A welding torch has to be held beside a robot's tool flange and aimed by hand. Your part links the flange to the torch holder.

Origin: flange centre, z outward. The flange is 50 mm across, with a recess 25 H7 x 4 deep, four M6 on a 40 mm circle at 45°, and a 6 mm dowel at (20, 0). The holder's flat side lies on the plane y = 0, and the holder fills the space on +y above z 72, and both sides beyond x 61. It pivots on an M6 screw at x 44, z 96, swings ±12°, and is locked by another M6 at x 44, z 116. Both screws come from +y and reach 12.4 mm past the plane.

Holder and torch weigh under 5 kg, centred at x 118, z 230; allow twice that for acceleration. Spatter falls on it. 1,000 a year.

An angle does the job: a 12 mm foot on the flange and a 16 mm upright from x 36 to 52, centred on the two screws. It is milled from one block of 6061-T6. At this size a casting would need the same machining, and a weld would soften the corner.

The foot's spigot, 24.96 mm across and 3.5 long, centres it in the recess without touching the bottom; the dowel fixes its angle. The upright stands far enough out for a key to reach the flange screws, and a 9 mm radius fills the corner.

Above z 72 half of the 42 mm width is cut away, so the holder lies against the middle plane and the joint stays in line. The remaining 21 mm takes both threads blind. The foot is strained most, at the flange's edge: 100 N at the torch's centre, 243 mm away, gives up to 24.3 N m on a 42 x 12 mm section, about 24 N/mm².

CAD program (build123d, mm):

```python
"""Torch arm."""

import math
from build123d import *

def polar(radius, angle, centre=(0, 0)):
    return centre[0] + radius * math.cos(math.radians(angle)), centre[1] + radius * math.sin(math.radians(angle))


def bolt_circle(d, count, first=0):
    return [polar(d / 2, first + 360 * k / count) for k in range(count)]


LEAD_IN = 0.5
PLAY = 0.04  # a pilot under its bore
PITCH = {2.5: 0.45, 3: 0.5, 4: 0.7, 5: 0.8, 6: 1, 8: 1.25, 10: 1.5, 12: 1.75, 16: 2}
CLEAR = {2.5: 2.9, 3: 3.4, 4: 4.5, 5: 5.5, 6: 6.6, 8: 9, 10: 11, 16: 18}
TOOL_SCREWS, TOOL_DOWEL = bolt_circle(40, 4, 45), [(20, 0)]
ARM_X, ARM_TOP, ARM_HALF = (36, 52), 126, 21
ARM_SPIGOT = (25 - PLAY, 3.5)
HOLDER_PIVOT = (44, 96)
HOLDER_LOCK_R = 20
LAP_Z = 72
LAP_X = 61
JOINT_SCREWS = [HOLDER_PIVOT, polar(HOLDER_LOCK_R, 90, HOLDER_PIVOT)]
FLAT = Location()
OVER = Rot(180, 0, 0)
RIGHTWARD = Location(Plane.XZ)  # a sketch seen from the right; its z runs toward -y
CUT = Mode.SUBTRACT
HOLE_TABLE = []  # as on a drawing: (kind, frame, places, mouth, rows, pitch) of the holes drawn so far


def oblong(length, width, radius=0, at=(0, 0), turn=0):
    with BuildSketch() as sketch:
        with Locations(at):
            Rectangle(length, width, rotation=turn)
        if radius:
            fillet(sketch.vertices(), radius)
    return sketch.sketch


def polygon(points, radius=0):
    anticlockwise = sum(a[0] * b[1] - a[1] * b[0] for a, b in zip(points, points[1:] + points[:1])) > 0
    with BuildSketch() as sketch:
        Polygon(*points[::1 if anticlockwise else -1], align=None)
        if radius:
            fillet(sketch.vertices(), radius)
    return sketch.sketch


def pad(sketch, start, end, frame=FLAT, draft=0, edge=0, mode=Mode.ADD):
    """Extrudes a sketch from one level to another; it narrows by the draft, and its far edge is rounded."""
    with BuildPart() as prism:
        extrude(sketch, abs(end - start), dir=(0, 0, 1), taper=draft)
        if edge:
            fillet(prism.edges().group_by(Axis.Z)[-1], edge)
    add(frame * Pos(0, 0, start) * (prism.part if end > start else prism.part.mirror(Plane.XY)), mode=mode)


def contour(profile, side=1, edge=LEAD_IN):
    """The (radius, z) points of a turned profile, outside (1) or bore (-1), with its open corners chamfered."""
    rows, z, points = profile[1:], profile[0], []
    for k, row in enumerate(rows):
        first, last, end = row[0] / 2, row[-1 if len(row) > 2 else 0] / 2, row[1]
        before = side * (first - rows[k - 1][-1 if len(rows[k - 1]) > 2 else 0] / 2) if k else math.inf
        after = side * (last - rows[k + 1][0] / 2) if k + 1 < len(rows) else math.inf
        broken = edge and first and abs(last - first) < (end - z) / 2
        points += [(first - side * edge, z), (first, z + edge)] if broken and before > 2 * edge else [(first, z)]
        points += [(last, end - edge), (last - side * edge, end)] if broken and after > 2 * edge else [(last, end)]
        z = end
    return [p for k, p in enumerate(points) if not k or p != points[k - 1]]


def revolved(points, radius=0):
    with BuildPart() as body:
        revolve(Plane.XZ * polygon(points, radius), Axis.Z)
    return body.part


def turned(profile, hole=None, edge=LEAD_IN):
    inside = contour(hole, -1, edge) if hole else [(0, profile[0]), (0, profile[-1][1])]
    return revolved(contour(profile, 1, edge) + inside[::-1])


def holes(kind, places, mouth, rows, frame, pitch=0):
    """Stepped holes from a face: each row is (diameter, level of its floor). Fits have a lead-in at the mouth."""
    way, lead = math.copysign(1, rows[0][1] - mouth), LEAD_IN * (kind == "fit")
    points, z = [(0, mouth)] + [(rows[0][0] / 2 + lead, mouth)] * bool(lead), mouth + way * lead
    for d, end in rows:
        points += [(d / 2, z), (d / 2, end)]
        z = end
    cutter = revolved(points + [(0, z)])
    add([frame * Pos(*at) * cutter for at in places], mode=CUT)
    HOLE_TABLE.append((kind, frame, places, mouth, rows, pitch))


def bore(places, mouth, *rows, frame=FLAT):
    holes("fit", places, mouth, rows, frame)


def drill(places, mouth, *rows, frame=FLAT):
    holes("clear", places, mouth, rows, frame)


def tap(places, d, mouth, end, frame=FLAT):
    """Blind threads, drilled three pitches deeper."""
    holes("thread", places, mouth, ((d, end), (round(d - PITCH[d], 1), end + math.copysign(3 * PITCH[d], end - mouth))), frame, PITCH[d])


def arm_lap():
    return oblong(2 * LAP_X, ARM_TOP, at=(0, LAP_Z + ARM_TOP / 2))


with BuildSketch() as side:
    Polygon((-25, 0), (ARM_X[1], 0), (ARM_X[1], ARM_TOP), (ARM_X[0], ARM_TOP), (ARM_X[0], 12), (-25, 12), align=None)
    fillet([side.vertices().sort_by_distance((*at, 0))[0] for at in ((ARM_X[1], 0), (ARM_X[0], 12))], 9)
with BuildPart() as arm:
    pad(side.sketch, -ARM_HALF, ARM_HALF, RIGHTWARD)
    drill(TOOL_SCREWS, 0, (CLEAR[6], 12))
    add(OVER * turned((-1, ARM_SPIGOT)))  # for the flange's 25 H7 recess
    bore(TOOL_DOWEL, 0, (6, 12))
    pad(arm_lap(), 0, -ARM_HALF, RIGHTWARD, mode=CUT)
    tap(JOINT_SCREWS, 6, 0, 14, RIGHTWARD)

result = arm.part
```
